In a drone's starboard wing, one piece joins two removable rotor arms to the wing's two spars. It runs fore and aft; positions are in mm from its front end, and above or below its axis.

- It is 276 long. Each end takes an arm socket, 27.8 across and 26 deep, bonded in and held by two M2.5 screws 16 from the end. The arms are 30 across, and so is this piece.
- The main spar, a 22 mm tube, crosses at 105.3, 2.5 above the axis. The rear spar, 14 mm, crosses at 175.3, 0.9 below. Both are carbon tubes and are bonded in.
- Cable conduits enter on the axis: 12 mm ones from inboard at 67.2 and 142.3, a 6 mm one from outboard at 135.3.
- Each rotor lifts up to 52 N, one 344 ahead of the front end, one 242 behind the rear end. Either may be idle.
- Rain can get in and must get out.
- 150 a year.

The main spar's hole takes 22 of the 30 mm, which would cut most fibres of a carbon tube. Aluminium doesn't mind the direction, so I turn the piece from 6061-T6, cross-drill it, anodise it and paint it. Paint alone wouldn't be enough: the spars are carbon, the glue line round them is only 0.05 mm, and in the wet bare aluminium corrodes against carbon. So the piece is anodised all over after drilling, before it is bonded and painted. A coat 0.01 mm thick narrows the spars' holes by no more than 0.01 mm, so they keep their drilled sizes.

The bore is 28 mm, which fits the sockets and leaves a 1 mm wall. Where the main spar crosses, a web 28 mm long keeps the bore at 20 mm. The spar is then bonded in walls 5 mm thick and not 1 mm.

The worst section is there. The moment is 52 N x 449 mm = 23 N m. Over the spar only a cap 1.5 mm high remains, about 12.6 mm². With some 26 mm between the caps it carries 900 N, or 71 MPa, about a quarter of the yield.

The conduit holes go through one wall only. One screw of each pair stands on top and one outboard, which clocks the socket. Two 5 mm drains lie underneath, 40 mm from the ends. At 2 mm they would be too small: surface tension in a 2 mm hole holds back 4 x 0.072 N/m / (9810 N/m³ x 0.002 m) = 15 mm of water, and the conduits' holes begin only 8 mm above the bore's floor. At 5 mm they hold back 6 mm. The wall carries 31 MPa there, or some 94 MPa at the hole's edge, a third of the yield. The wing's lower skin is glued to the underside and has a 5 mm hole at each drain. I ask its designer for 8 mm, so that neither glue nor a small offset narrows the drain.

The model, in FreeCAD:

```python
"""Starboard boom centre."""

import FreeCAD as App
import Part
from FreeCAD import Vector

SLIP = 0.3  # on the diameter of a printed, routed or bonded fit
SNUG = 0.1
WING_AT = App.Placement(Vector(0, 575, 204), App.Rotation(Vector(1, 0, 0), -3))
BOOM_X, BOOM_Z, BOOM_D = 421, 208, 30
BOOM_FRONT, BOOM_REAR = 470, 746
ARM_BORE = 28
BOOM_SCREW_AT = 16
MAIN_SPAR = (0, 6.5)
REAR_SPAR = (70, 6.8)
ROOT_PLUGS = (-38, 4), (37, 8)  # one for each lift motor
BOX_DROP = 2
CONDUIT = (12, 11)
CONDUITS = [(y, z - BOX_DROP) for y, z in ROOT_PLUGS]
SERVO_CONDUIT = (6, 5)
SERVO_CONDUIT_AT = (30, 5.6)
BOOM_WEB, WEB_BORE = 28, 20  # the boom centre is left thick where the main spar crosses it
DRAIN_AT = 40
DRAIN_D = 5  # in a smaller hole, surface tension holds water up to the conduits


def bar(start, end, d):
    way = end - start
    return Part.makeCylinder(d / 2, way.Length, start, way)


def in_wing(x, place):
    """A place of the wing's section, in the aircraft."""
    return WING_AT.multVec(Vector(x, *place))


def pins(places, d, top, bottom):
    """Round bars on the axes of these places, each a point and a direction."""
    return [bar(at + way * bottom, at + way * top, d) for at, way in places]


SPAR_HOLES = [(MAIN_SPAR, 22 + SNUG), (REAR_SPAR, 14 + SNUG)]  # the tubes of fuselage and wings are bonded on one pair of jig mandrels, which sets their pitch

LEAD_HOLES, SERVO_HOLE = [(place, CONDUIT[0] + SLIP) for place in CONDUITS], (SERVO_CONDUIT_AT, SERVO_CONDUIT[0] + SLIP)
BOOM_AT = App.Placement(Vector(BOOM_X, BOOM_FRONT, BOOM_Z), App.Rotation(Vector(1, 0, 0), -90))
BOOM_LENGTH = BOOM_REAR - BOOM_FRONT


def on_boom(place):
    """Where a spanwise line of the wing crosses the boom centre, in its coordinates: z runs aft from its front end, y down."""
    return BOOM_AT.inverse().multVec(in_wing(BOOM_X, place))


WEB_RUN = [round(on_boom(MAIN_SPAR).z) + end * BOOM_WEB / 2 for end in (-1, 1)]
BOOM_HOLES = [(on_boom(place), d, *run) for holes, run in ((SPAR_HOLES, (-BOOM_D / 2, BOOM_D / 2)), (LEAD_HOLES, (-BOOM_D / 2, 0)), ([SERVO_HOLE], (BOOM_D / 2, 0))) for place, d in holes]
BOOM_DRAINS = [(Vector(0, BOOM_D / 2, z), Vector(0, 1, 0)) for z in (DRAIN_AT, BOOM_LENGTH - DRAIN_AT)]
BOOM_SCREW_HOLE = 2.6


def boom_screws(side):
    """Two screws hold each socket, one outboard and one on top."""
    return [(way * (BOOM_D / 2) + Vector(0, 0, z), way) for z in (BOOM_SCREW_AT, BOOM_LENGTH - BOOM_SCREW_AT) for way in (Vector(side, 0, 0), Vector(0, -1, 0))]


def make_port_boom_centre():
    """A tube that is threaded on both spars. These are carbon, so it is anodised all over after drilling."""
    blank = Part.makeCylinder(BOOM_D / 2, BOOM_LENGTH)
    for d, bottom, top in ((ARM_BORE, 0, WEB_RUN[0]), (WEB_BORE, WEB_RUN[0], WEB_RUN[1]), (ARM_BORE, WEB_RUN[1], BOOM_LENGTH)):
        blank = blank.cut(bar(Vector(0, 0, bottom), Vector(0, 0, top), d))
    part = blank.cut([bar(at + Vector(1.1 * start, 0, 0), at + Vector(1.1 * end, 0, 0), d) for at, d, start, end in BOOM_HOLES])
    return part.cut(pins(boom_screws(1), BOOM_SCREW_HOLE, 1, -3) + pins(BOOM_DRAINS, DRAIN_D, 1, -3))


result = make_port_boom_centre().mirror(Vector(0, 0, 0), Vector(1, 0, 0))
Part.show(result)
```
